- Clamps a rotating piece onto the end of its shaft. One mower has three, in two kinds of place.
- Track drive, two places: a hub 50 mm across with a 25 mm bore, chamfered by 0.8. Its keyway reaches 15.8 mm from the axis. The shaft ends 1 mm below the hub's face. An M10 bolt with a spring washer pulls up.
- Blade, one place: a flat bar with a 10 mm hole against a 22.2 mm shaft end, held by a 3/8 inch bolt. Two M8 bolts, 26 mm to either side of the axis, also go in from below; their spring washers are 18 mm across.
- Under the blade there are 17 mm down to the cutting plane. The bolt's head takes 6 and its spring washer 2.5.
- The key must not creep out.
- Mud, wet grass, vibration.
- 1,800 a year.

One washer for both places saves a mix-up at the blade, so the drive hub sets the diameter and the thickness, and the blade limits both.

An ordinary M10 washer is 20 mm across and would drop into the hub's bore. At 32 mm this one rests on the hub all round but for the keyway, nearly all of which it covers, so the key stays in.

It has to carry the bolt's pull across an open bore. I make it 5 mm thick; at 2.5 mm it would be eight times as flexible and would dish into the gap. Under the blade, 5 + 2.5 + 6 leaves the bolt's head 3.5 mm above the cutting plane. Sideways, 26 - 9 - 16 leaves 1 mm to the M8 bolts' spring washers, of which the play in the bores can take 0.7, so the diameter can't grow.

The 10.5 mm bore passes both bolts. C45 resists denting under the spring washer. The piece is turned and parted off bar, faced to length and zinc plated, with 0.5 mm chamfers on its outer edges.

CAD program (build123d, mm):

```python
"""End washer. Holds the sprocket against its shaft's shoulder, and the blade against the crankshaft's end."""

from build123d import *

END_WASHER_BORE, END_WASHER_D, END_WASHER_T = 10.5, 32, 5


def sleeve_profile(bore, d, length, edge=0.4):
    r, big = bore / 2, d / 2
    return [(r, 0), (big - edge, 0), (big, edge), (big, length - edge), (big - edge, length), (r, length)]


profile = sleeve_profile(END_WASHER_BORE, END_WASHER_D, END_WASHER_T, 0.5)

with BuildPart() as part:
    with BuildSketch(Plane.XZ):
        with BuildLine():
            Polyline(*profile, close=True)
        make_face()
    revolve(axis=Axis.Z)

result = part.part
```
